Clamp a flexible copper core of 1 to 2.5 mm² in a brass plug terminal, again and again, without cutting its fine strands. The terminal is a round pillar, 8.5 mm across, with a 3.6 mm wire bore on its axis; the screw enters at right angles through an M3.5 x 0.6 tapped hole. An electrician drives it to 1.1 Nm with an ordinary small screwdriver. Its head lies in a plastic channel 6 mm wide. When the screw is backed off to leave 3 mm for the core, nothing may stand more than 10 mm from the bore's axis. It must also be able to close an empty bore. The plug works outdoors, and 1.2 million screws are needed a year.

At 1.2 million a year, cold heading with a rolled thread is the cheap way to a special end. Boron steel can be hardened afterwards so that the slot survives repeated use, and zinc plating protects it outdoors.

The end is domed to a 1.8 mm radius, that of the wire bore, over the full shank. It has no edge to cut strands and leaves only 0.05 mm at each side, too little for them to escape. At 1.1 Nm it presses with about 1.1/(0.2 x 0.0035) = 1,570 N. On 9.6 mm² that is 163 MPa, enough to bed soft copper.

From the pillar's surface to the bore's far wall is 6.05 mm. The 6.9 mm shank is threaded to 0.9 mm below the head, so it closes the bore to within 0.05 mm with the head still clear. The head is 5.5 mm across and 1.6 mm high, with a slot 1 mm wide and 0.8 mm deep. With a 3 mm opening, its top stands 9.7 mm from the bore's axis.

The part in FreeCAD (millimetres):

```python
"""Terminal screw."""

from math import sqrt
import FreeCAD as App
import Part
from FreeCAD import Vector

WIRE_D = 3.6
CHAMFER = 0.4
SCREW_D = 3.5
SCREW_L = 6.9
HEAD_D, HEAD_H, DRIVE_W, DRIVE_DEPTH = 5.5, 1.6, 1, 0.8


def dome(radius):
    """The height of a terminal screw's end, which is rounded to the wire bore over its full width."""
    return WIRE_D / 2 - sqrt((WIRE_D / 2) ** 2 - radius ** 2)


shank_r, head_r, top = SCREW_D / 2, HEAD_D / 2, SCREW_L + HEAD_H
inset = CHAMFER * (1 - sqrt(0.5))

end = Part.Arc(Vector(0, 0, 0),
               Vector(shank_r / 2, 0, dome(shank_r / 2)),
               Vector(shank_r, 0, dome(shank_r))).toShape()
side = Part.makePolygon([Vector(shank_r, 0, dome(shank_r)),
                         Vector(shank_r, 0, SCREW_L),
                         Vector(head_r, 0, SCREW_L),
                         Vector(head_r, 0, top - CHAMFER)])
rounding = Part.Arc(Vector(head_r, 0, top - CHAMFER),
                    Vector(head_r - inset, 0, top - inset),
                    Vector(head_r - CHAMFER, 0, top)).toShape()
close = Part.makePolygon([Vector(head_r - CHAMFER, 0, top),
                          Vector(0, 0, top),
                          Vector(0, 0, 0)])
section = Part.Face(Part.Wire([end] + side.Edges + [rounding] + close.Edges))
screw = section.revolve(Vector(0, 0, 0), Vector(0, 0, 1), 360)

drive = Part.makeBox(2 * HEAD_D, DRIVE_W, 2 * DRIVE_DEPTH,
                     Vector(-HEAD_D, -DRIVE_W / 2, top - DRIVE_DEPTH))

result = screw.cut(drive)
Part.show(result)
```
